- Closes the open side of a robot's hollow upper arm at the shoulder, and lets the cable harness in along the shoulder's axis.
- Datum: the shoulder axis, and the machined ring round the arm's opening. The opening is 240 across; the ring's face reaches out to 296.
- The ring has four M5 threads, 11 deep, evenly spaced on a 260 circle.
- A bought rubber grommet for a 118 hole sits on the axis and protects the harness while the arm swings through 225°.
- A fixed cable guard stands 16 outside the ring's face. Cap and screw heads must pass it.
- No load beyond the pull of the cables. Dry packing hall.
- 40 a year.

This is a lid with a hole, and nothing pushes on it, so I make it a flat disc of mild steel, laser cut and painted. Laser cutting gives the outline, the grommet's hole and the screw holes in one pass, with no tooling.

The disc is 280 across. That laps the 240 opening by 20 all round and stays 8 inside the edge of the ring. The centre hole is 118 for the grommet. Four 5.5 holes on the 260 circle take M5 screws.

I choose 3 mm. An M5 x 12 screw then has 9 mm in the 11 mm thread and does not bottom. The screw heads end 8 mm above the ring, which leaves 8 mm to the cable guard as the arm swings.

The part in FreeCAD (millimetres):

```python
"""Shoulder cap."""

import math
import FreeCAD as App
import Part
from FreeCAD import Vector

CLEAR = {3: 3.4, 4: 4.5, 5: 5.5, 6: 6.6, 8: 9, 10: 11, 12: 13.5, 16: 17.5, 20: 22}
Z = Vector(0, 0, 1)


def polar(radius, degrees):
    return radius * math.cos(math.radians(degrees)), radius * math.sin(math.radians(degrees))


def ring(place, circle, angles):
    """Places on a bolt circle: a count, evenly spaced from half a step, or a list of angles."""
    angles = [(k + 0.5) * 360 / angles for k in range(angles)] if isinstance(angles, int) else angles
    return [place + Vector(*polar(circle / 2, a), 0) for a in angles]


LOWER_BOSS = (324, 100, 220, 240, 132)
CAP_THICK, CAP_LAP, CABLE_HOLE = 3, 20, 118


def holes(places, d, depth):
    return [Part.makeCylinder(d / 2, depth, p, -Z) for p in places]


def cap_screws(place, boss):
    return ring(place + Vector(0, 0, boss[2]), boss[3] + CAP_LAP, 4)


def arm_cap(boss, hole=0):
    cap = Part.makeCylinder(boss[3] / 2 + CAP_LAP, CAP_THICK)
    if hole:
        cap = cap.cut(Part.makeCylinder(hole / 2, CAP_THICK))
    return cap.cut(holes(cap_screws(Vector(0, 0, CAP_THICK - boss[2]), boss), CLEAR[5], CAP_THICK))


def make_shoulder_cap():
    return arm_cap(LOWER_BOSS, CABLE_HOLE)


result = make_shoulder_cap()
Part.show(result)
```
